- Two of these hold the ends of a battery strap's loop on a small drone's deck; 10,000 a year.
- Datum: the deck's centre on its top face, x toward this bracket, mm.
- Deck: two M2 button screws, heads 3.5 across, at (16.8, ±7.3), into nuts in the deck.
- A flush screw head, 3.8 across, at (18.03, 0) must stay uncovered.
- A battery pad ends at x = 13.7. A guard screw that needs a key begins at x = 23.2.
- Strap: 15 wide, runs across the craft and pulls up to 50 N upward on the bracket.
- Crashes and outdoor use; weight matters.

With 50 N at the outer wall, the bracket tips about its inner edge and loads the screws with 50 × 6.55 / 2.4 = 136 N, or 68 N each. Pulling the wall closer to the screws would ease that, but the flush screw's head, which reaches to x = 19.9, needs the room.

The strap passes a 16 x 3.8 mm window in a 1.5 mm wall. Above the window a bar 3.4 mm high remains. Even as a simple beam with the load in its middle, it sees 50 × 16 / 4 / 2.57 ≈ 78 MPa, far below what 7075 bears. If the edges that the strap bends round were sharp, under 50 N they could cut it and let the battery go. So the window's edges on both faces and the bar's upper edges are rounded to R0.5, which the 2.57 mm³ allows for.

A gusset at each end, sloping at 30 degrees from upright, ties the wall to the 1.2 mm foot. A folded sheet bracket would lack these, so the piece is milled from bar; the pocket's R1.6 corners suit a small cutter. The foot is notched in its middle to leave the flush screw free.

CAD program (CadQuery, mm):

```python
"""Strap bracket."""

import math
import cadquery as cq

M2_CLEAR = 2.2
BRACKET_X, BRACKET_IN, BRACKET_L, BRACKET_H = 21.7, 14.4, 24, 9.5
BRACKET_WALL, BRACKET_BASE, BRACKET_SLOPE, BRACKET_R = 1.5, 1.2, 30, 1.6
BRACKET_SCREW = (16.8, 7.3)
STRAP_WINDOW = (16, 3.8, 4.2)  # length, height, middle above the deck: for a 15 mm strap
BRACKET_NOTCH = [(BRACKET_IN, 4.8), (BRACKET_X - BRACKET_WALL, 2.4)]
BRACKET_RIDGE, STRAP_R = 19.7, 1.05  # where the gussets' slope meets the top; the window's corners
EDGE_R = 0.5  # on the edges that the strap bends round, so that they don't cut it


def outline(corners, plane="XY"):
    """A face through corners (u, v) or (u, v, radius)."""
    sketch = cq.Sketch().polygon([c[:2] for c in [*corners, corners[0]]])
    for u, v, radius in (c for c in corners if len(c) > 2):
        sketch = sketch.vertices(cq.selectors.NearestToPointSelector((u, v, 0))).fillet(radius).reset()
    return cq.Workplane(plane).placeSketch(sketch)


BRACKET_SCREWS = [BRACKET_SCREW, (BRACKET_SCREW[0], -BRACKET_SCREW[1])]


def bracket_plan():
    """The bracket's foot, notched round the flush screw."""
    (x0, y0), (x1, y1), half = *BRACKET_NOTCH, BRACKET_L / 2
    side = [(BRACKET_X, half, 1), (BRACKET_IN, half, 0.5), (x0, y0, 1), (x1, y1, 1.6)]
    return outline([*side, *((x, -y, r) for x, y, r in reversed(side))])


def bracket_pocket():
    """The room between the bracket's wall and its two gussets."""
    x0, x1 = BRACKET_IN - 3, BRACKET_X - BRACKET_WALL
    return (
        cq.Workplane("XY", origin=(x0, 0, BRACKET_BASE))
        .box(x1 - x0, BRACKET_L - 2 * BRACKET_WALL, BRACKET_H, centered=(False, True, False))
        .edges("|Z and >X")
        .fillet(BRACKET_R)
    )


def bar_saddle():
    """The air over the strap's bar and down its two faces, which rounds the bar's upper edges."""
    x0, x1, z = BRACKET_X - BRACKET_WALL, BRACKET_X, BRACKET_H
    return outline([(x0, z, EDGE_R), (x1, z, EDGE_R), (x1, z - 1), (x1 + 1, z - 1), (x1 + 1, z + 1), (x0 - 1, z + 1), (x0 - 1, z - 1), (x0, z - 1)], "XZ")


length, height, middle = STRAP_WINDOW
run = BRACKET_H * math.tan(math.radians(BRACKET_SLOPE))

envelope = (
    cq.Workplane("XY")
    .box(BRACKET_X, BRACKET_L, BRACKET_H, centered=(False, True, False))
    .edges("|X and >Z")
    .fillet(BRACKET_R)
)
slope = (
    cq.Workplane("XZ")
    .polyline([(BRACKET_RIDGE, BRACKET_H), (BRACKET_RIDGE - run, 0), (0, 0), (0, BRACKET_H)])
    .close()
    .extrude(BRACKET_L, both=True)
)
window = (
    cq.Workplane("YZ", origin=(0, 0, middle))
    .rect(length, height)
    .extrude(BRACKET_X)
    .edges("|X")
    .fillet(STRAP_R)
)
screw_holes = cq.Workplane("XY").pushPoints(BRACKET_SCREWS).circle(M2_CLEAR / 2).extrude(BRACKET_H)

bracket = (
    bracket_plan()
    .extrude(BRACKET_H)
    .intersect(envelope)
    .cut(bracket_pocket())
    .cut(slope)
    .cut(window)
)
rims = [edge for face in bracket.faces("|X").vals() for rim in face.innerWires() for edge in rim.Edges()]
bracket = bracket.newObject(rims).fillet(EDGE_R)
bracket = bracket.cut(bar_saddle().extrude(length / 2 + EDGE_R, both=True))  # just past the window; the cutter may run out beyond
bracket = bracket.cut(screw_holes)

result = bracket
```
